In a lifting robot, a crank of 30 mm radius pushes a rocking lever of 60 through this rod, half a turn up and half a turn back, with up to 11 kN of thrust. The pins are 108 apart: 20 mm in diameter at the crank and 16 at the lever. At each end the rod runs in a gap 16 wide. At the start of the stroke it lies across the crank's centre, and a second 20 mm pin then stands 45 along the rod from the crank pin and 26 to one side of its centre line. Later in the stroke that pin moves away. The joints get no grease in service. 500 a year.

Thrust in one plane suits a flat bar with two eyes. It is laser cut from S355 plate, faced on both sides to 15 mm and zinc plated, which leaves 0.5 to each side in the gaps.

Without grease, the pins run in PTFE-lined bronze bushes, pressed into reamed bores of 23 and 18. The small one bears the higher pressure: 11,000 / (16 x 15) = 46 MPa. The crank's takes 37, but wears faster: in each stroke it slides half a turn round its pin, 31 mm, against some 9 at the lever.

The waist is 22 wide. That puts 33 MPa on the steel and passes the second pin with 26 - 10 - 11 = 5 mm to spare. The eyes have radii of 17 and 16, so at least 5.5 mm of steel surrounds each bush. Fillets of R15 lead from waist to eye, and chamfers of 0.5 start the bushes straight.

CAD program (CadQuery, mm):

```python
"""Con rod."""

import cadquery as cq

LINK_T = 15
LEAD_IN = 0.5
CON_ROD_L = 108
PIN_BUSH_D = 18
EYE_R = 16
CRANK_BUSH_D = 23


def lead_in(part, *diameters):
    """Chamfers both ends of the fitting holes of the part."""
    return (
        part.edges("%CIRCLE")
        .filter(lambda e: round(2 * e.radius(), 2) in diameters)
        .chamfer(LEAD_IN)
    )


length = CON_ROD_L
waist = 22
big_eye = CRANK_BUSH_D

bar = (
    cq.Workplane("XY")
    .box(length, waist, LINK_T, centered=(False, True, False))
    .union(cq.Workplane("XY").circle(EYE_R + (big_eye > PIN_BUSH_D)).extrude(LINK_T))
    .union(cq.Workplane("XY").center(length, 0).circle(EYE_R).extrude(LINK_T))
    .edges("|Z")
    .filter(lambda e: abs(abs(e.Center().y) - waist / 2) < 0.01)
    .fillet(15)
)

part = (
    bar.faces(">Z")
    .workplane(origin=(0, 0, 0))
    .pushPoints([(0, 0)])
    .hole(big_eye)
    .pushPoints([(length, 0)])
    .hole(PIN_BUSH_D)
)

result = lead_in(part, PIN_BUSH_D, big_eye)
```
